Three of these guide a spring-loaded plate that pushes parts off a gripper's fingers, so we need 1,800 a year. Zero is the gripper body's top face.

Below zero is an 8 mm H7 bore, 23.2 mm deep, with a spring seat at −24. The spring is 5.6 mm across, 39 mm free, and must be 22 mm long at rest. Above zero lies a 5.5 mm thick steel plate with a 6.6 mm hole, which must stop the outward motion. The stripper plate's underside rests at 9.2 mm and can be pressed down 3.7 mm. It has a locating seat, 5.55 mm across and 0.6 mm deep, and an M3x8 countersunk screw whose tip ends 6.4 mm below the seat's floor.

The pins stand on a 49 mm circle. Parts may press on the plate up to 31 mm from the axis, and it must not jam. Coolant mist reaches the upper end.

Jamming decides the guide. With a friction of 0.15 and a push 31 mm off the axis, the guided length must exceed 2 x 0.15 x 31 = 9.3 mm. I give the collar 19 mm, which still ends 0.5 mm above the bore's floor when pressed.

The collar is 7.78 mm across, loose enough to absorb small errors between three pins. It catches 0.59 mm under the steel plate, and that is the outward stop. A cup, 6 x 17 mm, holds the spring inside the collar, so guide and spring share the same depth and the spring rests at 22 mm.

The 5.5 mm shank is 9.8 mm long and ends in the plate's seat. Its M3 thread starts behind a 2 mm counterbore that clears the screw's thread run-out, so the head can pull down.

Stainless 303 resists the mist and turns easily: shank, collar and thread in one chucking, the cup in a second.

CAD program (CadQuery, mm):

```python
"""Stripper pin. The origin is the top of the collar, which stops under the top plate."""

import math
import cadquery as cq

BODY_H = 49
SEAM_CHAMFER = 0.2
EDGE_CHAMFER = 0.3
CORE = {3: 2.5, 4: 3.3, 5: 4.2, 6: 5}
RUNOUT_D, RUNOUT_DEPTH = {3: 3.4, 6: 6.4}, {3: 2, 6: 3}  # a counterbore for the screw's thread run-out, where the head lies close to the tapped hole
DRILL_POINT = 140
MOUTH = 0.2  # chamfer of tapped and reamed holes
PLATE_T = 5.5
PLATE_TOP = BODY_H + PLATE_T
STRIPPER_GAP = 3.7
STRIPPER_Z = PLATE_TOP + STRIPPER_GAP
STRIPPER_SCREW = 3
PIN_THREAD = 7.5
PIN_DRILL = 9.5
PIN_MOUTH = 0.3
PIN_D = 5.5
PIN_SEAT_DEPTH = 0.6
PIN_L = STRIPPER_Z + PIN_SEAT_DEPTH - BODY_H
GUIDE_D = 8
COLLAR_L = 19
GUIDE_PLAY = 0.22  # takes up the positions of guides and seats, and the pins' lean
CUP_D, CUP_DEPTH = 6, 17  # the collar is hollow and holds the spring


def point_of(d):
    """The length of a drill's point."""
    return d / 2 / math.tan(math.radians(DRILL_POINT / 2))


def hole_tool(*steps, mouth=MOUTH):
    """A blind hole down from z = 0: steps of (diameter, depth), a chamfered mouth and the drill's point."""
    outline, top = [(0, 0), (steps[0][0] / 2 + mouth, 0)] if mouth else [(0, 0)], mouth
    for d, depth in steps:
        outline += [(d / 2, -top), (d / 2, -depth)]
        top = depth
    outline.append((0, -top - point_of(steps[-1][0])))
    return cq.Workplane("XZ").polyline(outline).close().revolve(360, (0, 0), (0, 1))


def counterbored(size, thread, drill, mouth=MOUTH):
    """A tapped hole that begins with room for the screw's thread run-out."""
    return hole_tool((RUNOUT_D[size], RUNOUT_DEPTH[size]), (size, thread), (CORE[size], drill), mouth=mouth)


pin = (
    cq.Workplane("XY")
    .circle((GUIDE_D - GUIDE_PLAY) / 2)
    .extrude(-COLLAR_L)
    .faces("<Z")
    .edges()
    .chamfer(EDGE_CHAMFER)
    .faces(">Z")
    .workplane()
    .circle(PIN_D / 2)
    .extrude(PIN_L)
    .faces(">Z")
    .edges()
    .chamfer(SEAM_CHAMFER)
    .faces("<Z")
    .workplane()
    .cskHole(CUP_D, CUP_D + 2 * MOUTH, 90, depth=CUP_DEPTH)
    .cut(counterbored(STRIPPER_SCREW, PIN_THREAD, PIN_DRILL, PIN_MOUTH).translate((0, 0, PIN_L)))
)

result = pin
```
